On the left flank of a prosthetic knee, a link joins the upper body's damper shaft to a lower axle at (−8, −46.5) from it, x rearward and z up. Distances from the knee's middle plane are: body side 21 mm, with 0.5 mm thrust washers on both axes; shaft end, knurled to 9.58 mm as far as 28.2 mm, then a smooth 9.47 mm out to 31 mm; and on the lower axle a needle bearing, 14 mm across, from 21.8 to 31.8 mm, and a cap on the axle's end from 34.1 mm. Behind and below the lower axle, 21.6 mm from centre to centre, is a round ear of the shin part, 10.8 mm in radius and level with the link. The link carries up to 5.1 kN along its length, turns the shaft against 3.8 N m, and must sit at one exact angle to it, given by a 2 × 2 × 8 mm key in the shaft's top, which lies from 21.7 to 29.7 mm and stands 0.8 mm out of the knurl; sweat reaches it, weight counts, and 1,500 are made a year.

A flat link in 7075-T6 can be milled from plate in two set-ups, and black anodising protects it.

The shank is 8 mm thick and starts 23 mm from the middle plane, so it swings 2 mm clear of the body. Only the two eyes reach in to 21.6 mm, where the washers are. With a hollow rear edge to save weight, the shank is still about 17 mm wide: 5100 N / (17 × 8 mm²) = 37.5 MPa on average. The hollow also sets the shank's middle 2 mm forward of the line between the axes, and that bending adds 5100 N × 2 mm / (8 × 17² / 6 mm³) = 26.5 MPa. The rear edge, which is nearer to that line, so bears 64 MPa, and 7075-T6 yields at about 500.

The lower eye is 12.4 mm thick, to enclose the 10 mm bearing and end 0.1 mm short of the cap, and its 10 mm radius leaves 3 mm of metal round the bearing and a gap of 0.8 mm to the ear. The upper hole is 9.5 mm, 0.08 mm under the knurl, which bites in and carries the torque. A blind keyway from the inner face finds the key first and so fixes the angle. It stops 1.1 mm short of the outer face, which stays closed. Soft blends lead from the eyes into the shank.

The part in FreeCAD (millimetres):

```python
"""Left front link."""

import math
import FreeCAD as App
import Part
from FreeCAD import Vector

A = (-16, 157)  # (x, z) of the damper shaft in the whole knee; the link itself is drawn from this axis, with y = 0 in the knee's middle plane
C = (-24, 110.5)  # (x, z) of the lower axle in the whole knee
MAIN_CUP = 14
PRESS = 0.03  # the needle bearing's seat is reamed this much under size (IT6)
LEAD_IN = 0.3
WASHER_T = 0.5
END_PLAY = 0.1
HALF = 21  # half the width of the knee's upper body
OUTER = HALF + WASHER_T + END_PLAY  # inner faces of the link's eyes
WIDE = 34  # outer face of the lower eye
SHAFT_END_D = 9.58
SHAFT_SEAT_D = 9.5
KEY_W = 2
KEY_L = 8
KEY_SUNK = 1.2
KEY_PLAY = 0.2
KEY_Y, KEY_FLOOR = OUTER + END_PLAY + KEY_L / 2, SHAFT_END_D / 2 - KEY_SUNK
UPPER_EYE_R, LOWER_EYE_R, SHANK_IN, SHANK_OUT = 11, 10, 23, 31
WAIST = ((8.6, -6), (3.6, -20), (0.6, -43))  # three points of the hollow rear edge
WAIST_R, BLEND_LAND, BLEND_OUT_R, BLEND_IN_R, LINK_EDGE_R = 6, 0.2, 1.5, 3, 1


def rel(point, origin):
    return (point[0] - origin[0], point[1] - origin[1])


def tangent(p, r, q, s, side):
    """The ends of the line that touches two circles on one side."""
    a = math.atan2(q[1] - p[1], q[0] - p[0]) + side * math.acos((r - s) / math.dist(p, q))
    return (p[0] + r * math.cos(a), p[1] + r * math.sin(a)), (q[0] + s * math.cos(a), q[1] + s * math.sin(a))


def at(pivot, y=0.0):
    return Vector(pivot[0], y, pivot[1])


def face_of(curves):
    return Part.Face(Part.Wire([c.toShape() for c in curves]))


def turned(points):
    """A solid of revolution about z, from (diameter, z) points."""
    outline = [Vector(d / 2, 0, z) for d, z in points]
    face = Part.Face(Part.makePolygon(outline + outline[:1]))
    return face.revolve(Vector(0, 0, 0), Vector(0, 0, 1), 360)


def seat(d, half, centre=0.0):
    """A reamed hole along y, with a lead-in at both ends."""
    big = d + 2 * LEAD_IN
    hole = turned([(0, -half), (big, -half), (d, LEAD_IN - half), (d, half - LEAD_IN), (big, half), (0, half)])
    return hole.rotated(Vector(0, 0, 0), Vector(1, 0, 0), 90).translated(Vector(0, centre, 0))


def across(x, y, z, side):
    """A place whose z axis points out to the right (side 1) or the left (-1)."""
    return App.Placement(Vector(x, y, z), App.Rotation(Vector(1, 0, 0), -90 * side))


def slab(face, y0, y1):
    """A side view (x, z), extruded from y0 to y1."""
    return face.translated(Vector(0, y0, 0)).extrude(Vector(0, y1 - y0, 0))


def waist_corner(eye, eye_r, waist, side):
    """Start, middle and end of the fillet from an eye to the hollow rear edge."""
    to_waist = waist.Center - eye
    d, r, s = to_waist.Length, eye_r + WAIST_R, waist.Radius - WAIST_R
    a = math.atan2(to_waist.z, to_waist.x) + side * math.acos((r * r + d * d - s * s) / (2 * r * d))
    out = Vector(math.cos(a), 0, math.sin(a))
    centre = eye + out * r
    to_edge = (centre - waist.Center).normalize()
    middle = (to_edge - out).normalize()
    return eye + out * eye_r, centre + middle * WAIST_R, centre + to_edge * WAIST_R


def front_link_outline():
    low = rel(C, A)
    upper, lower = tangent((0, 0), UPPER_EYE_R, low, LOWER_EYE_R, -1)
    waist = Part.Circle(*[at(p) for p in WAIST])
    top_eye, top_middle, top_waist = waist_corner(Vector(0, 0, 0), UPPER_EYE_R, waist, -1)
    low_eye, low_middle, low_waist = waist_corner(at(low), LOWER_EYE_R, waist, 1)
    return face_of([
        Part.LineSegment(at(upper), at(lower)),
        Part.Arc(at(lower), at(low) - Vector(0, 0, LOWER_EYE_R), low_eye),
        Part.Arc(low_eye, low_middle, low_waist),
        Part.Arc(low_waist, at(WAIST[1]), top_waist),
        Part.Arc(top_waist, top_middle, top_eye),
        Part.Arc(top_eye, Vector(0, 0, UPPER_EYE_R), at(upper)),
    ])


def blend_turn(rise):
    """The angle through which each of a boss's two blends turns."""
    return math.acos(1 - rise / (BLEND_OUT_R + BLEND_IN_R))


def raised_eye(eye_r, rise):
    """A boss about z on the plane z = 0, whose flank flows over into the plane."""
    radius, turn = eye_r + BLEND_LAND, blend_turn(rise)
    foot_r = radius + (BLEND_OUT_R + BLEND_IN_R) * math.sin(turn)

    def outer(a):
        return Vector(radius + BLEND_OUT_R * math.sin(a), 0, rise - BLEND_OUT_R * (1 - math.cos(a)))

    def inner(a):
        return Vector(foot_r - BLEND_IN_R * math.sin(a), 0, BLEND_IN_R * (1 - math.cos(a)))

    middle, foot = outer(turn), inner(0)
    points = [foot, Vector(foot_r, 0, -1), Vector(0, 0, -1), Vector(0, 0, rise), Vector(radius, 0, rise)]
    curves = [Part.LineSegment(p, q) for p, q in zip(points, points[1:])]
    curves.append(Part.Arc(points[-1], outer(turn / 2), middle))
    curves.append(Part.Arc(middle, inner(turn / 2), foot))
    return face_of(curves).revolve(Vector(0, 0, 0), Vector(0, 0, 1), 360)


def keyway_outline():
    r, top = KEY_W / 2, KEY_FLOOR + KEY_W
    return face_of([
        Part.LineSegment(Vector(-r, 0, 0), Vector(r, 0, 0)),
        Part.LineSegment(Vector(r, 0, 0), Vector(r, 0, top)),
        Part.Arc(Vector(r, 0, top), Vector(0, 0, top + r), Vector(-r, 0, top)),
        Part.LineSegment(Vector(-r, 0, top), Vector(-r, 0, 0)),
    ])


def is_wall(face):
    u0, u1, v0, v1 = face.ParameterRange
    return abs(face.normalAt((u0 + u1) / 2, (v0 + v1) / 2).y) < 1e-6


def runs_across(edge):
    return abs(edge.tangentAt((edge.FirstParameter + edge.LastParameter) / 2).y) > 0.999


def make_right_front_link():
    low = rel(C, A)
    link = Part.makeBox(80, SHANK_OUT - SHANK_IN, 120, Vector(-40, SHANK_IN, -80))
    for boss, place in (
        (raised_eye(UPPER_EYE_R, SHANK_IN - OUTER), across(0, SHANK_IN, 0, -1)),
        (raised_eye(LOWER_EYE_R, SHANK_IN - OUTER), across(low[0], SHANK_IN, low[1], -1)),
        (raised_eye(LOWER_EYE_R, WIDE - SHANK_OUT), across(low[0], SHANK_OUT, low[1], 1)),
    ):
        link = link.fuse(boss.transformed(place.toMatrix())).removeSplitter()
    link = link.common(slab(front_link_outline(), HALF, WIDE + 1)).removeSplitter()
    walls = [f for f in link.Faces if is_wall(f)]
    link = link.makeFillet(LINK_EDGE_R, [e for f in walls for e in f.Edges if not runs_across(e)])
    link = link.cut(seat(SHAFT_SEAT_D, (SHANK_OUT - OUTER) / 2, (SHANK_OUT + OUTER) / 2))
    link = link.cut(seat(MAIN_CUP - PRESS, (WIDE - OUTER) / 2, (WIDE + OUTER) / 2).translated(at(low)))
    # a blind keyway from the inner face
    return link.cut(slab(keyway_outline(), HALF, KEY_Y + KEY_L / 2 + KEY_PLAY))


result = make_right_front_link().mirror(Vector(0, 0, 0), Vector(0, 1, 0))
Part.show(result)
```
